One wheel of a toy is a hollow drum with a ratchet inside. This part closes its inner side and keeps the wheel on its axle. Distances are along the axle from the toy's middle plane.

- Drum: ABS, its open end at 33.5 mm, inside radius 14.25 mm, wall 1.7 mm. The joint is permanent.
- A hub with pawls, 6.4 mm across, is fixed on the 3 mm axle with its inner end at 38.3 mm and its outer end at 47.7 mm. The drum's blind bore, which runs on it, ends at 48.2 mm before the joint is closed. The wheel turns freely on it and needs about 0.3 mm of end play.
- A friction disc, 24 mm across, presses with 2.6 N on this part's face at 33.2 mm. Behind the disc stands its spring, back to the wheel arch at 26.5 mm.
- The tyre beside the joint is 35 mm across; this part stays below its tread.
- A child may pull the wheel outward with 70 N.

The toy sells 100,000 a year and has one such wheel.

The cap has to be dished, since the friction disc and its spring need room inside the wheel's width. A rim runs back to 27.5 mm, round a recess of nearly 26 mm whose floor is the rubbing face. The rim's radius is 16.6 mm, 0.9 mm below the tread, yet it covers the tyre's inner edge.

ABS like the drum's lets the two be welded ultrasonically. A spigot of 14.2 mm radius centres the cap, and a ridge 0.3 mm high melts on the end of the drum's wall.

A pull on the wheel ends at the fixed hub, so a short tube round the axle reaches in to meet it. Its 3.12 mm bore runs free. The tube ends at 38.2 mm, and the weld then brings it 0.3 mm further into the drum. Round the 9.4 mm long hub that leaves 48.2 - 38.2 - 0.3 - 9.4 = 0.3 mm of end play, as needed. A tube that ended at 38.27 mm, just clear of the hub before the weld, would leave 0.23 mm, 0.07 mm short of the need. The floor, 1.5 mm thick, carries the 70 N: roughly 3 x 70 / (2π x 1.5²) x 1.35 x ln(14 / 3) = 31 MPa at the tube's root. That is below the yield of ABS, but worth a pull test.

It is injection moulded, parted and gated at the rim.

CAD program (build123d, mm):

```python
"""Ratchet cap."""

import math
from build123d import *

WELD_H, WELD_FOOT, WELD_TIP = 0.3, 0.5, 0.1  # the ridge of an ultrasonic weld; each joint stands as it does before the horn closes it by WELD_H
WHEEL_D = 35
AXLE_D = 3
REAR_Y = (27.5, 50)
BAND_Y = (33.5, 42.5)
WHEEL_WALL = 1.7
BAND_SEAT_D = 32
RUN_BORE = AXLE_D + 0.12
PAWL_Y = (38.3, 47.7)
SIDE = Plane.XZ


def corners(points):
    """Each corner of (u, v, radius) points, with the ways to its two neighbours."""
    spots = [Vector(*p[:2]) for p in points]
    for k, (spot, p) in enumerate(zip(spots, points)):
        yield spot, (spots[k - 1] - spot).normalized(), (spots[(k + 1) % len(spots)] - spot).normalized(), p[2] if len(p) > 2 else 0


def outline(points, smooth=False):
    """A closed wire: a spline through the points, or lines with rounded corners."""
    if smooth:
        return Wire([Edge.make_spline([Vector(*p[:2]) for p in points], periodic=True, parameters=list(range(len(points) + 1)))])
    bends = []
    for spot, back, on, r in corners(points):
        half = math.radians(back.get_angle(on)) / 2
        leg = r / math.tan(half)
        bends.append((spot + back * leg, r and spot + (back + on).normalized() * (r / math.sin(half) - r), spot + on * leg))
    edges = []
    for (start, crest, end), following in zip(bends, [*bends[1:], bends[0]]):
        edges += [Edge.make_three_point_arc(start, crest, end)] if crest else []
        edges.append(Edge.make_line(end, following[0]))
    return Wire(edges)


def turned(points):
    """A half section of (radius, z, corner radius) points, revolved about z."""
    return Solid.revolve(Face(SIDE * outline(points)), 360, Axis.Z)


def weld_ring(r, foot, way=1):
    """The weld's ridge on a round rim."""
    return turned([(r - WELD_FOOT / 2, foot), (r + WELD_FOOT / 2, foot), (r + WELD_TIP / 2, foot + way * WELD_H), (r - WELD_TIP / 2, foot + way * WELD_H)])


def wheel_cap(face, r, mouth, inside, hub, edge, dished=False):
    """Closes a drum's inner side; its spigot locates it for the weld. Dished, it leaves room for the friction disc."""
    hole, rim = RUN_BORE / 2, mouth - WELD_H
    front = [(hole, rim), (inside - 1.4, rim), (inside - 1.3, face)] if dished else [(hole, face)]
    back = [(hole + 1.5, rim + 1.5)] if dished else [(inside - 1.1, rim + 1.5), (inside - 1.2, face + 1.6), (hole + 1.5, face + 1.6)]
    with BuildPart() as cap:
        add(turned([*front, (r - 0.1, face, edge), (r, rim), (inside - 0.05, rim), (inside - 0.07, rim + 1.2), (inside - 0.35, rim + 1.5), *back, (hole + 1.4, hub), (hole, hub)]))
        add(weld_ring(inside + WHEEL_WALL / 2, rim))
    return cap.part


hub = PAWL_Y[0] - 0.1  # leaves 0.3 of end play once the weld has closed
dished = True

result = wheel_cap(REAR_Y[0], WHEEL_D / 2 - 0.9, BAND_Y[0], BAND_SEAT_D / 2 - 0.05 - WHEEL_WALL, hub, 1.2, dished)
```
